- Encloses the cable entry inside a robot's pedestal, against dust and splashes.
- Datum: the robot's vertical axis; x to the rear, z from the floor.
- Above and below: steel plates at z 312 and z 14, which close it.
- Beside it: pedestal walls with inner faces at y ±110.
- Behind it: a flat steel frame, 212 wide and 298 high, its front face at x 83, which carries a removable panel.
- Cables come down through a 42 mm hole on the axis and hang in a loop, as a 34 mm bundle.
- To be left outside: two 18.5 mm screwdriver ways at x -43.3, y ±25, which run straight up from under the lower plate, and a drain plug at x -50, y 0, within reach from the front.
- To hold inside, each on an M5 weld stud: a cable clip at x 38, z 116 on the side toward -y, and the pedestal's earth terminal at y -30, z 110 on the front.
- Carries only cables and panel. 300 a year.

Three sides are missing between two plates and a frame, so one folded channel does the job. I laser-cut 3 mm S235 and fold it twice, with a 3 mm inside radius. The two front corners need no weld, and the flat ends are welded straight to the plates, the rear edges to the frame. The ends are welded all round from outside, with a fillet of 3 mm leg, before the pedestal's side walls go on: no torch enters the gap beside them.

The front wall lies from x -24 to -21. Its inner face just touches the edge of the 42 mm cable hole, so the cables drop straight in. Its outer face stays 10 mm behind the screwdriver ways, which reach x -34, and leaves the drain plug free.

At 212 mm across it matches the frame and leaves 4 mm to each pedestal wall. Inside there is a room of 206 x 104 x 298 mm for the loop. The sheet has no holes, so nothing needs sealing in it.

The part in FreeCAD (millimetres):

```python
"""Connector box."""

import FreeCAD as App
import Part
from FreeCAD import Vector


def rounded_box(front, half, bottom, length, height, radius):
    """A box centred on y = 0 with its two upright front edges rounded."""
    box = Part.makeBox(length, 2 * half, height, Vector(front, -half, bottom))
    edges = [
        e for e in box.Edges
        if abs(e.BoundBox.ZLength - height) < 1e-3
        and abs(e.CenterOfMass.x - front) < 1e-3
    ]
    return box.makeFillet(radius, edges)


PLATE = 15
FOOT = 14
TOP_Z = 327
POST = TOP_Z - PLATE - FOOT  # height of the walls
BOX_FRONT, BOX_REAR, BOX_HALF, SHEET = -24, 83, 106, 3

t = SHEET
length = BOX_REAR - BOX_FRONT
outer = rounded_box(BOX_FRONT, BOX_HALF, FOOT, length, POST, 2 * t)
# the inside runs out past the open rear, top and bottom
inner = rounded_box(BOX_FRONT + t, BOX_HALF - t, FOOT - t, length, POST + 2 * t, t)
box = outer.cut(inner)

result = box
Part.show(result)
```
